Two pivots carry the tilting head of a ball thrower between the arms of a yoke. One design has to serve both sides.

- Datum: the head's outer face, z = 0, outward positive.
- The head has a 7.2 mm hole, at least 6 mm deep, through which an M5 screw comes from inside. Its tip reaches z = 6 on the left and z = 10.8 on the right.
- Each pivot enters a spherical plain bearing with an 8 mm bore and an inner ring 8 mm wide. On the left the ring spans z = 11.5 to 19.5 and must be located both ways, by a shoulder and a 0.7 mm E-clip for a 6 mm groove. On the right it spans z = 13 to 21 and must be free to slide.
- A throw, with the tilt drive's jolt, loads the left pivot sideways with up to 550 N and the right one with up to 260 N.
- The head tilts through 40°, outdoors.
- 4,000 a year.

A stepped round part in these numbers is lathe work, and the stress is low, so I use free-cutting steel with zinc plating.

The journal is 7.97 mm for a slip fit and runs from 11.5 to 22.5 mm, which covers the ring in both positions. The clip's groove starts at 19.5 mm. On the right it stays empty.

The worst section is the journal's root, where the M5 thread runs inside it. On the left the bearing's middle is 4 mm further out, and 550 N x 4 mm / 42 mm³ gives 52 MPa. On the right it is 5.5 mm, and 260 N gives 34 MPa.

A 15.8 mm collar seats on the head, wide enough for the screw to hold the pivot square. It steps down to 10 mm before the bearing, so that it touches the inner ring only. A 7 mm pilot, 2.2 mm long, centres the pivot in the head.

The part in CadQuery (millimetres):

```python
"""Trunnion. z = 0 is the shoulder on the head."""

import cadquery as cq

YOKE_T = 5
ARM_GAP = 11
GE8, GE8_WIDTHS, GE8_Z = (8, 13, 16), (8, 5), -0.5  # spherical plain bearing: bore, ball, outside; inner and outer ring; its middle, from the arm's outer face
JOURNAL_GE8 = 7.97
E_CLIP = (6, 12, 0.7, 5.26)
TRUNNION_THREAD = 15
TRUNNION_HOLE = 7.2


def tapped_hole(d, face, way, depth):
    """The section of a blind hole from the axis to its mouth; the drill goes four pitches past the thread."""
    pitch = {4: 0.7, 5: 0.8, 6: 1, 8: 1.25}[d]
    core, floor = (d - pitch) / 2, face + way * (depth + 4 * pitch)
    return [(0, floor), (core, floor), (core, face + way * depth), (d / 2, face + way * depth), (d / 2, face)]


TRUNNION_SEAT = ARM_GAP + YOKE_T + GE8_Z - GE8_WIDTHS[0] / 2
TRUNNION_GROOVE = (TRUNNION_SEAT + GE8_WIDTHS[0], E_CLIP[2] + 0.1)  # where it begins, width


def trunnion_section():
    """The bearing's side and the head's side, each from its end face inward."""
    seat, pilot, r = TRUNNION_SEAT, TRUNNION_HOLE / 2 - 0.1, JOURNAL_GE8 / 2
    return [(r - 0.5, seat + 11), (r, seat + 10.5), (r, seat), (5, seat), (5, seat - 2), (7.9, seat - 2), (7.9, 0)], [(pilot - 0.3, -2.2), (pilot, -1.9), (pilot, 0), (7.9, 0)]


journal, pilot = trunnion_section()
trunnion = (
    cq.Workplane("XZ")
    .polyline([*pilot[:-1], *journal[::-1], (0, journal[0][1]), *tapped_hole(5, pilot[0][1], 1, TRUNNION_THREAD)])
    .close()
    .revolve(360, (0, 0), (0, 1))
)

# for the clip that locates the head in the left bearing
groove = (
    cq.Workplane("XY")
    .workplane(offset=TRUNNION_GROOVE[0])
    .circle(GE8[0])
    .circle(E_CLIP[0] / 2)
    .extrude(TRUNNION_GROOVE[1])
)

result = trunnion.cut(groove)
```
